Pallets are pushed against a guide bar that stands off a robot's deck. Two of these rods carry the bar.

- Datum: the floor of a brass socket on the deck, 25.1 mm in bore and 14 mm deep
- The bar's rear wall lies 314 mm from that floor; it is 3 mm thick
- At the deck an M10 screw enters the rod's end by 23 mm; at the bar an M10 × 25 screw comes through the wall
- A nudge from a pallet truck: 500 N sideways at the bar, per rod
- The rod must be replaceable without welding
- Damp, near the floor
- 200 a year

Taken as a cantilever, the rod sees 500 × 0.314 = 157 N m at the deck. A 25 mm bar has a section modulus of 1,534 mm³, so the stress is 102 MPa. C45 bears that several times over, and 25 mm drops straight into the socket.

Bright bar already has the right diameter and surface. The rod is only sawn, faced to 314 mm and tapped, so nothing is turned along its length. Facing matters, because both ends are clamped and a skewed face would tilt the guide.

Each end has an M10 thread 26 mm deep. The deck's screw enters 23 mm and the bar's 22, so neither bottoms before it clamps. Ends are chamfered 1 mm to find the socket. Zinc plating keeps rust off at floor level.

CAD program (OpenSCAD, mm):

```openscad
// Guide rod. It starts at z = 6, on the socket's floor; z = 0 is the socket's back, against the deck, and the bar lies toward +Z.

$fn = 96;

PITCH = 1.5;      // M10
TAP_DRILL = 8.5;  // M10
DECK_HALF = 330;
GUIDE = 50;
GUIDE_FACE = 700;
GUIDE_ROD = 25;
GUIDE_ROD_START = 6;
GUIDE_ROD_END = GUIDE_FACE - GUIDE - DECK_HALF;
GUIDE_THREAD = 26;
edge = 1;
eps = 0.01;

module bore(d, depth) {
    translate([0, 0, -depth])
        cylinder(d = d, h = depth + eps);
}

// A blind thread, drilled three pitches deeper.
module tapped(d, depth) {
    bore(d, depth);
    bore(TAP_DRILL, depth + 3 * PITCH);
}

// A round bar from z = start to z = end, with its corners chamfered.
module turned(d, start, end, edge) {
    rotate_extrude()
        polygon([
            [0, start],
            [d / 2 - edge, start],
            [d / 2, start + edge],
            [d / 2, end - edge],
            [d / 2 - edge, end],
            [0, end]
        ]);
}

difference() {
    turned(GUIDE_ROD, GUIDE_ROD_START, GUIDE_ROD_END, edge);
    translate([0, 0, GUIDE_ROD_END])
        tapped(10, GUIDE_THREAD);
    translate([0, 0, GUIDE_ROD_START])
        rotate([180, 0, 0])
            tapped(10, GUIDE_THREAD);
}
```
